- Sits in the outer end of a hollow arm, carries the belt's idler, and holds the ends of two guide rods.
- Datum: middle of the arm (x), idler axis (y, to the rear), floor of the hollow (z).
- Hollow: 28 mm wide, 17 mm high. The arm is slid over the finished guide from the front.
- Rods: 4 mm, at x = ±10, z = 3.8 mm, ending at y = 6.5 mm.
- Idler: 8.5 mm wide, flanges 18 mm, bore 3 mm, middle at z = 10.5 mm; only its inner rings, 4.4 mm across, may be touched.
- Belt: 6 mm wide, runs at x = ±6 mm, and may wander 0.5 mm in height.
- A slider's buffer stops against this part at y = 11.5 mm.
- End cap: ahead of the idler it lies on this part at z = 7 mm and closes the arm at y = −18 mm. An M4 screw from below, at x = 2.5, y = −14 mm, goes through into it.
- Belt pull: up to 68 N toward the rear. 300 a year.

The belt itself holds this block in place: it pulls rearward, and the rods' ends push back with 34 N each. But it pulls 6.7 mm above the rods, and so tips the block nose up with 0.46 N m; in the finished arm the M4 screw holds it down on the hollow's floor. The rods therefore need only slip-fit seats, 4.03 mm across and 5 mm deep, and the block can be taken off again.

It is milled from aluminium, 27.5 mm wide, 7 mm high and 29.2 mm long. That is 0.25 mm free on each side in the hollow, and the chamfered front edge leads the arm on.

The idler sits partly sunk, in a round pocket 19.2 mm across. A 4.4 mm boss in it touches the inner rings alone and sets the belt's height; the M3 thread runs right through. Two channels, 3 mm wide and 1 mm deep, keep the floor 1.5 mm below the belt, more than it wanders.

A 4.5 mm hole lets the M4 screw clamp arm, block and cap together. Seats, pocket and channels need cuts from the rear and top only.

CAD program (CadQuery, mm):

```python
"""Tip block. The origin lies 127 behind the idler's axis and 2 below the hollow's floor, on the arm's underside."""

import cadquery as cq

CLEAR = {2.5: 2.9, 3: 3.4, 4: 4.5, 5: 5.5}
LEAD_IN = 0.3
BELT_W = 6
PULLEY_R = 6.11
HUB_L = 7.5
RIM_L = 7
Y_GAUGE, DECK_T = 1.5, 3  # the belt's driving pulley has its hub Y_GAUGE above the arm's underside, which sets the belt's height
Y_HUB = DECK_T + Y_GAUGE
Y_BELT_OFF = Y_HUB + HUB_L + RIM_L / 2
IDLER_W, IDLER_FLANGE, IDLER_BORE, IDLER_BOSS = 8.5, 18, 3, 4.4  # the boss bears on the inner rings only
ARM_W, ARM_WALL, ARM_TIP, CAP_T = 32, 2, -147, 2
ARM_FRONT = ARM_TIP + CAP_T
CAP_SCREW = (2.5, -141)
Y_RANGE = (-2, 82)
Y_IDLER = -127
Y_ROD_D = 4
Y_ROD_X = 10
Y_ROD_Z = 5.8
TIP_SEAT = 5
SLIDER_FRONT = -32
SLIDER_REAR = -1
RING_CORD = 1.5
Y_STOPS = (SLIDER_REAR - Y_RANGE[0] + RING_CORD, SLIDER_FRONT - Y_RANGE[1] - RING_CORD)
SHELF_Z = 9
CHANNEL_W = 3
NOSE_CHAMFER = 0.5
Y_BELT_Z = Y_BELT_OFF - DECK_T
CHANNEL_Z = Y_BELT_Z - BELT_W / 2 - 1.5  # the belt clears the channels' floors by 1 when it rides on the lower flanges
IDLER_SEAT = Y_BELT_Z - IDLER_W / 2
IDLER_FLOOR = IDLER_SEAT - 0.5


def about(half, middle=0):
    return middle - half, middle + half


ROOM_X = ARM_W / 2 - ARM_WALL
PLUG_X = ROOM_X - 0.25
PLUG_R = 0.5
Y_RODS = about(Y_ROD_X)
CHANNELS = about(PULLEY_R - 0.1)

TIP_FRONT, TIP_SEAT_D = ARM_FRONT + 0.3, Y_ROD_D + 0.03

block = (
    cq.Workplane("XY", origin=(0, TIP_FRONT, ARM_WALL))
    .box(2 * PLUG_X, Y_STOPS[1] - TIP_FRONT, SHELF_Z - ARM_WALL, centered=(True, False, False))
    .edges("|Y")
    .fillet(PLUG_R + NOSE_CHAMFER)
    .faces("<Y")
    .edges()
    .chamfer(NOSE_CHAMFER)
)

idler_floor = cq.Workplane("XY", origin=(0, Y_IDLER, IDLER_FLOOR))
pocket = idler_floor.circle(IDLER_FLANGE / 2 + 0.6).extrude(SHELF_Z)
channels = (
    cq.Workplane("XY", origin=(0, Y_IDLER, CHANNEL_Z))
    .pushPoints([(x, 0) for x in CHANNELS])
    .box(CHANNEL_W, Y_STOPS[1] - Y_IDLER, SHELF_Z - CHANNEL_Z, centered=(True, False, False))
)
boss = cq.Workplane("XY", origin=(0, Y_IDLER, IDLER_FLOOR)).circle(IDLER_BOSS / 2).extrude(IDLER_SEAT - IDLER_FLOOR)
block = block.cut(pocket).cut(channels).union(boss)

rear = cq.Workplane("ZX", origin=(0, Y_STOPS[1], 0))
rods = [(Y_ROD_Z, x) for x in Y_RODS]

result = (
    block.copyWorkplane(cq.Workplane("XY", origin=(0, 0, IDLER_SEAT)))
    .pushPoints([(0, Y_IDLER)])
    .hole(IDLER_BORE, IDLER_SEAT)
    .copyWorkplane(rear)
    .pushPoints(rods)
    .cskHole(TIP_SEAT_D, TIP_SEAT_D + 2 * LEAD_IN, 90, depth=TIP_SEAT)
    .copyWorkplane(rear)
    .pushPoints(rods)
    .hole(TIP_SEAT_D - 0.18, TIP_SEAT + 0.6)
    .copyWorkplane(cq.Workplane("XY", origin=(0, 0, SHELF_Z)))
    .pushPoints([CAP_SCREW])
    .hole(CLEAR[4], SHELF_Z)
)
```
